Design the middle piece of a barbecue lid's handle, the part that the hand closes round. At each end it joins a bent stainless tube, 28 mm outside and 25 inside, whose foot stands on the lid; the feet must end up 280 mm apart, and each bent tube reaches 88 mm inward from its foot's axis. A push of up to 80 N can come at mid-length, bare or gloved hands use it in all weathers, and 20,000 are needed a year.

The grip must suit a hand and also set the distance between the feet. It is stainless 304 tube, like its neighbours, so that it welds to them and polishes to one surface.

An outside of 32 mm fills the hand, and 164 mm leaves room for a glove. Each end is counterbored to 28.5 mm, 30 deep, so that the 28 mm tubes slip in. The 27 mm bore leaves a shoulder at the bottom of each socket. The shoulders are 164 − 60 = 104 mm apart, and 104 + 2 × 88 gives the 280 mm without a gauge.

Strength doesn't decide: 80 N at the middle of 280 mm is 5.6 N m, about 5 MPa even where the sockets thin the wall to 1.75 mm. The tube is sawn, counterbored and tumbled, then polished after welding.

The part in CadQuery (millimetres):

```python
"""Handle grip. The elbows slip into its sockets; their floors set the feet's pitch."""

import cadquery as cq

HANDLE_D = 28
GRIP_D = 32
GRIP_L = 164
SPIGOT = 30
GRIP_BORE, GRIP_SOCKET = 27, HANDLE_D + 0.5

result = (
    cq.Workplane("XY")
    .circle(GRIP_D / 2)
    .circle(GRIP_BORE / 2)
    .extrude(GRIP_L)
    .cut(cq.Workplane("XY").circle(GRIP_SOCKET / 2).extrude(SPIGOT))
    .cut(
        cq.Workplane("XY", origin=(0, 0, GRIP_L))
        .circle(GRIP_SOCKET / 2)
        .extrude(-SPIGOT)
    )
)
```
